A robot's left arm starts at a rounded shoulder that joins two tubes at right angles. Datum: the point where the tubes' axes cross.

- Cross tube: steel, 32 mm outside, 3 mm wall, coming from the chest and ending 23.5 mm past the datum. An 8 mm hole crosses it at the datum, square to both tubes.
- Arm tube: stainless steel, 32 mm outside, 3 mm wall, starting 30 mm from the datum. It has an 8.2 mm hole in its upper wall, 50 mm from the datum.
- A collar on the chest, 64 mm across, surrounds the cross tube and ends 33 mm from the datum. The 70 mm ring at its root and the chest's wall stand at least 48.5 mm from the datum. The chest can shift 12 mm in any direction and mustn't touch.
- Load: 85 N down, and 35 N m turning the arm down about the cross tube.
- Nothing may stand more than 97 mm outwards.
- The arm is removed from above with a hex key. It is seen by guests and wiped daily.
- 300 a year.

I turn a 116 mm ball from 6061-T6 that runs out in a cone along the arm, then mill the rest. The cone ends 82 mm from the centre and gives the arm tube a socket 52 mm deep.

The cross tube's bore stops at 24 mm. The chest side is cut flat at 36 mm, with a recess 88 mm wide and 15 mm deep. The collar enters it by 3 mm and keeps 12 mm all round and to the floor.

An 8 mm shoulder screw from the top takes the torque. Across the 32 mm tube that is 1.1 kN a side, and on about 9 mm of aluminium 15 MPa. Its head sits in a 13.5 mm counterbore, and its M6 thread is tapped from below.

For the arm tube there is an M8 thread over its hole. A set screw passes the near wall and presses the far one into the socket, which takes up the 0.2 mm of play.

Both screws lie in holes on top, about 27 and 10 mm down, where a cloth can't reach and water would stand. So I close each with a soft silicone plug, cut to the surface. The plugs taper from 14 to 13 mm and from 11 to 10 mm, and a hooked pick lifts them out for the hex key. The larger grips its 13.5 mm hole near the top only. The smaller must grip its 10 mm hole deeper, as the cone's slope puts the rim 6 mm lower on one side. A third, of the smaller size, is glued with silicone into the 10 mm hole under the M6 thread, which is 20 mm deep, and cut to the surface too.

The part in OpenSCAD (millimetres):

```openscad
/* Left shoulder. About the ball's centre, where the tubes' axes cross, with Z down the arm tube, X outwards and Y up: here BACK looks up and FRONT down. */

$fn = 128;
eps = 0.01;

SHELL_FLOAT = 12; // the chest may shift this far in any direction
SOCKET_D = 32.2;
SHOULDER_R = 58;
SHOULDER_FLAT = 36;
SHOULDER_NOSE = 82; // the ball runs out in a cone along the upper arm
SHOULDER_NOSE_R = 17.5;
CUFF_D = 64;
CUFF_LAP = 3;
SHOULDER_SCREW_AT = 50;
GRUB_BORE = 10; // counterbore and length of the M8 set screws
GRUB_L = 40;
GRUB_POINT = 12.5;
SHOULDER_FLOOR = 30;
BEAM_PAST = 24;
CROSS_D = 8;
CROSS_L = 50;
CROSS_THREAD = [6, 11];
CROSS_BORE = 13.5; // its counterbore, on top of the ball; silicone plugs close this and both holes of GRUB_BORE
GRUB_SEAT = GRUB_L - GRUB_POINT; // top of a set screw, from the tube's axis
CUFF_ROOM = CUFF_D + 2 * SHELL_FLOAT;
CUFF_FLOOR = SHOULDER_FLAT - CUFF_LAP - SHELL_FLOAT; // of the recess, from the ball's centre
CROSS_FLOOR = CROSS_L / 2 + 1; // the screw's head seats, and its shoulder ends short of the thread
CROSS_END = CROSS_L / 2 + CROSS_THREAD[1] + 2;

// Rotations that turn Z to each way
FRONT = [90, 0, 0];
BACK = [-90, 0, 0];
INWARDS = [0, -90, 0];

// A tube's socket along Z, with its lead-in.
module socket(floor, mouth, d = SOCKET_D) {
    r = d / 2;
    rotate_extrude()
        polygon([
            [0, floor], [r, floor], [r, mouth - 0.5],
            [r + 1.5, mouth + 1], [r + 1.5, mouth + 10], [0, mouth + 10]
        ]);
}

// A counterbored M8 hole along Z, from a tube's axis.
module grub_hole() {
    cylinder(r = 4, h = GRUB_SEAT + 1 + eps);
    translate([0, 0, GRUB_SEAT + 1])
        cylinder(d = GRUB_BORE, h = SHOULDER_R);
}

// The ball and the cone that leaves it at a tangent.
module ball() {
    // where the cone leaves the ball, as an angle from Z
    flank = atan2(SHOULDER_NOSE_R, SHOULDER_NOSE)
        + acos(SHOULDER_R / norm([SHOULDER_NOSE_R, SHOULDER_NOSE]));
    steps = 44;
    rotate_extrude()
        polygon(concat(
            [for (i = [0 : steps])
                let (a = 180 + (flank - 180) * i / steps)
                SHOULDER_R * [sin(a), cos(a)]],
            [[SHOULDER_NOSE_R, SHOULDER_NOSE], [0, SHOULDER_NOSE]]
        ));
}

difference() {
    ball();

    // flat side, towards the chest
    translate([-SHOULDER_FLAT - 50, -100, -100])
        cube([50, 200, 200]);

    rotate(INWARDS) {
        socket(-BEAM_PAST, CUFF_FLOOR);
        translate([0, 0, CUFF_FLOOR]) // room for the collar
            cylinder(d = CUFF_ROOM, h = SHOULDER_FLAT);
    }

    socket(SHOULDER_FLOOR, SHOULDER_NOSE);

    translate([0, 0, SHOULDER_SCREW_AT])
        rotate(BACK)
            grub_hole();

    // cross screw
    rotate(BACK) {
        translate([0, 0, -CROSS_FLOOR])
            cylinder(d = CROSS_D, h = CROSS_FLOOR + CROSS_L / 2 + eps);
        translate([0, 0, CROSS_L / 2])
            cylinder(d = CROSS_BORE, h = SHOULDER_R - CROSS_L / 2 + 1);
    }

    // its thread is tapped from below
    rotate(FRONT) {
        cylinder(d = CROSS_THREAD[0], h = CROSS_END + eps);
        translate([0, 0, CROSS_END])
            cylinder(d = GRUB_BORE, h = SHOULDER_R - CROSS_END + 1);
    }
}
```
